Design the lid over the front electronics of a low robot whose chassis folds on a crosswise hinge. Heights are from the floor, lengths from the drive axle, forward positive.

- The lid rests on the shell's flange at 160 mm, which is 18 mm wide. The flange's outer edge lies 385 mm to each side and 533 mm forward. In the middle a nose, 160 mm wide and notched for the scanner, reaches 554 mm forward; the shell's gate leaves a vestige on it, 548 mm forward. Two posts, 154 mm high with M5 threads, stand 324 mm forward, 192 mm to each side.
- A scanner with a 76 mm shoulder, its top at 160 mm, stands 490 mm forward and looks out just above the lid.
- A lift hood, 493 mm wide and reaching 359 mm forward, moves up and down through the lid. As the chassis folds, it tilts up to 1.4 degrees each way about a crosswise bar, 250 mm forward and 80 mm high.
- The rear lid is 210 mm high. Its front edge curves at 170.5 mm about the hinge (65 mm behind the axle, 48 mm high), reaches 14 mm forward and swings 4 degrees each way.
- Wheel surrounds begin 381 mm from the middle and reach 95 mm forward at the lid's height.
- Under the lid a drive bracket stands on each side, on the same half of the chassis. It is 158 mm high, lies 316 to 336 mm from the middle and reaches 94 mm forward.
- Two curved lamp lenses, 150 mm wide, lie near the front edge.

1,500 a year.

Two levels have to meet: a low front, so that the scanner can see, and a rear lid at 210 mm. The lid is flat at 163 mm, then bends up from 135 mm forward and climbs to 210 mm just before the axle. There it overlaps the rear lid's curved edge with about 2 mm between. That edge is an arc about the hinge, so the gap stays the same as the chassis folds.

With its slope, dish and wells, the shape calls for a mould. It is ABS with 3 mm walls, thinned to 2.6 mm in the dish's floor and 2.2 mm round the wells.

The opening for the hood leaves at least 4 mm in front and at the sides while the chassis is straight. Folded, the hood's tilt leaves about 2 mm in front. The scanner's shoulder passes a 78 mm hole in a dish 4 mm deep, which keeps the rim out of its view. The sides step in to 380 mm beside the wheels.

Two screw wells reach down to the posts, and the flange carries the outer edge as far back as the bend. Behind it the lid stands free in an arm on each side of the hood, 132 mm long and 129 mm wide. Plain 3 mm arms would be too weak: about 2 N on the end bends one by 2 mm, down onto the rear lid. So each has two ribs underneath, 325 and 355 mm from the middle and 8 mm deep, from 300 to 30 mm forward. With their draft they are 1.5 mm thick under the flat lid and 2.1 mm at the arm's end. They make it about four times as stiff, but 8 N would still close the gap. So the inner rib also reaches down to the top of the drive bracket, from 90 to 55 mm forward; then it takes about 20 N in the middle of the end. At the arm's inner corner, 74 mm to the side of that rib, about 3 N still closes the gap; the arm then rests on the rear lid's arc, which can still slide under it. The lenses lie in shallow pockets, 0.4 mm deep, with slots through for the lamps.

The model, in build123d:

```python
"""Front cover, the lid. Z is the height from the floor; Y runs from the drive axle, with forward negative.
The shroud is the lift hood, the collars are the wheel surrounds and the laser is the scanner."""

import functools
from math import radians, sqrt, tan
from build123d import *

SIDES = (1, -1)
HALF_WIDTH = 410
BODY_PLAN = (393, 557, 696, 130)  # the shell's, at its own shoulder: half width, reach forward, radius of the bowed end and of the corners
TOP_PLAN = (385, 533, 672, 116)
BOW_CENTRE = BODY_PLAN[2] - BODY_PLAN[1]
SEAM = 2.5  # nominal, from the axle; with its draft the cover ends 3.1 before it
PAD_Z = 54  # the posts stand on this level
SHELL_TOP_Z = 160
GATE_Y, GATE_POCKET = -548, (10, 6.4, 0.8)  # the shell's gate on its nose, and the pocket in the lid's underside over its vestige: width, length and depth
NOSE_X = 79
NOSE_ROOT_X = 121
WALL = 3
COLLAR_BACK_X = 381
COVER_Z = SHELL_TOP_Z + WALL
REAR_COVER_Z = 210
RAMP_Y, RAMP_BEND, COVER_WAIST_Y = 135, (75, 178), 106
LASER_Y = -490
LASER_SHOULDER_D = 76
LASER_RECESS, LASER_RECESS_DEPTH = (104, 100), 4
LENS_X = (148, 298)
LENS_R = (648, 668)
LENS_SINK = 0.4
LAMP_X = (165, 285)
LAMP_R = (650.5, 660)
WELL_D = 18
FRONT_WELLS = [(s * 192, -324) for s in SIDES]
SHROUD_CORNERS = [(65, -358), (210, -245), (212, -136), (245, -108), (245, 190), (165, 332)]
SHROUD_DRAFT = 1.5
SHROUD_GAP = 5.5
SHROUD_FRONT_Z = 106
BRACKET_Z1 = 158  # the drive bracket's top
ARM_RIB_X, ARM_RIB_Y = (325, 355), (-300, -30)  # the inner and the outer rib under each arm beside the hood
ARM_RIB_T, ARM_RIB_DEPTH = 1.5, 8  # thickness under the flat lid; with the draft it is 2.1 at the arm's end
ARM_LEG_Y = (-90, -55)  # here the inner rib stands on the drive bracket


def slope(angle):
    return tan(radians(angle))


def both_sides(points):
    """A whole outline from the corners of its +X half."""
    return [*points, *[(-x, y) for x, y in reversed(points)]]


def corner_centre(sizes):
    half, apex, bow, corner = sizes
    return half - corner, apex - bow + sqrt((bow - corner) ** 2 - (half - corner) ** 2)


def plan(sizes, grow=0):
    """Straight sides, bowed ends and round corners."""
    half, apex, bow, corner = (size + grow for size in sizes)
    x, y = corner_centre(sizes)
    tx, ty = x * bow / (bow - corner), apex - bow + (y - apex + bow) * bow / (bow - corner)
    with BuildSketch() as sketch:
        with BuildLine():
            for s in SIDES:
                Line((s * half, -s * y), (s * half, s * y))
                RadiusArc((s * half, s * y), (s * tx, s * ty), -corner)
                ThreePointArc((s * tx, s * ty), (0, s * apex), (-s * tx, s * ty))
                RadiusArc((-s * tx, s * ty), (-s * half, s * y), -corner)
        make_face()
    return sketch.sketch


def outline(corners, radius, grow=0):
    """An anticlockwise polygon with round corners, grown evenly all round."""
    arcs = []
    for k, corner in enumerate(corners):
        here = Vector(corner)
        a, b = (here - Vector(corners[k - 1])).normalized(), (Vector(corners[(k + 1) % len(corners)]) - here).normalized()
        out_a, out_b, convex = Vector(a.Y, -a.X), Vector(b.Y, -b.X), 1 if a.cross(b).Z > 0 else -1
        centre = here - (out_a + out_b) * (convex * radius / (1 + a.dot(b)))
        arcs.append([centre + way * (convex * radius + grow) for way in (out_a, (out_a + out_b).normalized(), out_b)])
    with BuildSketch() as sketch:
        with BuildLine():
            for k, arc in enumerate(arcs):
                Line(arcs[k - 1][2], arc[0])
                ThreePointArc(*arc)
        make_face()
    return sketch.sketch


def oblong(x0, x1, y0, y1):
    (x0, x1), (y0, y1) = sorted((x0, x1)), sorted((y0, y1))
    return [(x1, y0), (x1, y1), (x0, y1), (x0, y0)]


def centred(width, height, x=0, y=0):
    return oblong(x - width / 2, x + width / 2, y - height / 2, y + height / 2)


def stack(*levels, on=Plane.XY):
    """A ruled loft through (height, sketch) levels."""
    with BuildPart() as body:
        for height, sketch in levels:
            with BuildSketch(on.offset(height)):
                add(sketch)
        loft(ruled=True)
    return body.part


def drafted(corners, radius, z0, z1, angle, on=Plane.XY):
    """A prism that has its size at z0 and narrows toward z1; a negative angle widens it."""
    return stack((z0, outline(corners, radius)), (z1, outline(corners, radius, -abs(z1 - z0) * slope(angle))), on=on)


def round_corners(points):
    """Rounds those corners of the sketch whose point has a radius as its third number."""
    for u, v, radius in (point for point in points if len(point) > 2):
        fillet(vertices().sort_by_distance((u, v, 0))[0], radius)


def turned(profile):
    """A solid of revolution about Z from (radius, z) points."""
    with BuildPart() as body:
        with BuildSketch(Plane.XZ):
            with BuildLine():
                Polyline(*[point[:2] for point in profile], close=True)
            make_face()
            round_corners(profile)
        revolve(axis=Axis.Z)
    return body.part


def cone(r0, r1, z0, z1):
    return turned([(0, z0), (r0, z0), (r1, z1), (0, z1)])


POST_LENGTH = 100
POST_TOP_Z = PAD_Z + POST_LENGTH
M5_CLEAR = 5.5


def shroud_plan(z, grow=0):
    return outline(both_sides(SHROUD_CORNERS), 14, (COVER_Z - z) * slope(SHROUD_DRAFT) + grow)


def shroud_way(z0, z1, grow=0, draft=1):
    """The opening in the top covers that the shroud rises through."""
    foot = (COVER_Z - SHROUD_FRONT_Z) * slope(SHROUD_DRAFT) + SHROUD_GAP - 1.5 + grow
    return stack((z0, shroud_plan(COVER_Z, foot)), (z1, shroud_plan(COVER_Z, foot + (z1 - z0) * slope(draft))))


def screw_well(top, grow):
    """A well for an M5 button screw on a post, or its outside `grow` further out."""
    floor = POST_TOP_Z + WALL - grow * WALL / 2.2
    return cone(WELL_D / 2 + grow - (top - floor) * slope(2), WELL_D / 2 + grow, floor, top)


def ramp(drop, reach=HALF_WIDTH):
    """All that lies under the front cover's top, lowered by `drop`."""
    bend_y, bend_z = RAMP_BEND
    with BuildPart() as body:
        with BuildSketch(Plane.YZ):
            with BuildLine():
                flat = Polyline((20, REAR_COVER_Z + 10 - drop * 1.1), (60, REAR_COVER_Z), (60, 100), (-620, 100), (-620, COVER_Z - drop), (-RAMP_Y, COVER_Z - drop))
                TangentArc((-RAMP_Y, COVER_Z - drop), (-bend_y, bend_z - drop * 1.1), tangent=(1, 0))
                Line((-bend_y, bend_z - drop * 1.1), flat @ 0)
            make_face()
        extrude(amount=reach, both=True)
    return body.part


def cover_draft(z):
    return (SHELL_TOP_Z - z) * slope(1)


def gate_pocket():
    return drafted(centred(*GATE_POCKET[:2], 0, GATE_Y), 2, SHELL_TOP_Z + GATE_POCKET[2], SHELL_TOP_Z - 1, -10)


def nose_tongue():
    """The part of a top cover that lies over the notch in the shell's nose, as a body with draft."""
    nose = both_sides([(NOSE_X - 6, -BODY_PLAN[1] - 10), (NOSE_ROOT_X + 10, -500)])
    with BuildPart() as tongue:
        add(stack(*[(z, plan(BODY_PLAN, cover_draft(z) - 4)) for z in (140, 220)]))
        add(stack(*[(z, outline(nose, 4, cover_draft(z))) for z in (140, 220)]), mode=Mode.INTERSECT)
    return tongue.part


def front_cover_edge():
    """The front cover's outline as a body with draft."""
    with BuildPart() as edge:
        add(stack(*[(z, plan(TOP_PLAN, cover_draft(z))) for z in (140, 220)]))
        add(nose_tongue())
        waist = both_sides([(450, -620), (450, -COVER_WAIST_Y), (COLLAR_BACK_X - 1, -COVER_WAIST_Y), (COLLAR_BACK_X - 1, -SEAM + 0.2)])
        add(stack(*[(z, outline(waist, 2, cover_draft(z))) for z in (140, 220)]), mode=Mode.INTERSECT)
    return edge.part


def laser_dish(grow):
    floor = COVER_Z - LASER_RECESS_DEPTH - grow
    corners = centred(*LASER_RECESS, 0, LASER_Y)
    return stack((floor, outline(corners, 8, grow - 2)), (COVER_Z + 1 - grow, outline(corners, 8, grow)))


def along_bow(ends, radii, grow=0):
    """A curved strip on the +X side of the bow."""
    with BuildSketch() as strip:
        with Locations((0, BOW_CENTRE)):
            Circle(radii[1] + grow)
            Circle(radii[0] - grow, mode=Mode.SUBTRACT)
        with Locations((sum(ends) / 2, -480)):
            Rectangle(ends[1] - ends[0] + 2 * grow, 150, mode=Mode.INTERSECT)
    return strip.sketch


def arm_ribs():
    """The ribs under both arms, with draft. They start within the lid's wall."""
    with BuildPart() as room:  # under the ribs, with a notch for the inner one's leg
        add(ramp(WALL + ARM_RIB_DEPTH))
        add(drafted(oblong(ARM_RIB_X[0] - 5, ARM_RIB_X[0] + 5, *ARM_LEG_Y), 1, BRACKET_Z1, 220, -1), mode=Mode.SUBTRACT)
    with BuildPart() as ribs:
        for x in ARM_RIB_X:
            corners = oblong(x - ARM_RIB_T / 2, x + ARM_RIB_T / 2, *ARM_RIB_Y)
            add(stack(*[(z, outline(corners, 0.5, (z - SHELL_TOP_Z) * slope(0.5))) for z in (140, 220)]))
        add(room.part, mode=Mode.SUBTRACT)
        add(ramp(WALL / 2), mode=Mode.INTERSECT)
        mirror(about=Plane.YZ)
    return ribs.part


@functools.cache
def make_front_cover():
    with BuildPart() as lamps:
        extrude(Pos(0, 0, COVER_Z - LENS_SINK) * along_bow(LENS_X, LENS_R, 0.15), amount=2, dir=(0, 0, 1))
        add(stack((SHELL_TOP_Z - 1, along_bow(LAMP_X, LAMP_R, 0.2)), (COVER_Z, along_bow(LAMP_X, LAMP_R, 0.35))))
        mirror(about=Plane.YZ)
    with BuildPart() as cover:
        add(ramp(0))
        add(ramp(WALL), mode=Mode.SUBTRACT)
        add(front_cover_edge(), mode=Mode.INTERSECT)
        add(shroud_way(150, 215), mode=Mode.SUBTRACT)
        add(arm_ribs())
        add(laser_dish(WALL - 0.4))
        add(laser_dish(0), mode=Mode.SUBTRACT)
        with Locations((0, LASER_Y)):
            add(cone(LASER_SHOULDER_D / 2 + 1, LASER_SHOULDER_D / 2 + 1.3, 150, 165), mode=Mode.SUBTRACT)
        add(lamps.part, mode=Mode.SUBTRACT)
        add(gate_pocket(), mode=Mode.SUBTRACT)
        with Locations(*FRONT_WELLS):
            add(screw_well(COVER_Z - 1, 2.2))
            add(screw_well(COVER_Z + 1, 0), mode=Mode.SUBTRACT)
            add(cone(M5_CLEAR / 2, M5_CLEAR / 2 + 0.2, POST_TOP_Z - 1, COVER_Z), mode=Mode.SUBTRACT)
    return cover.part


result = make_front_cover()
```
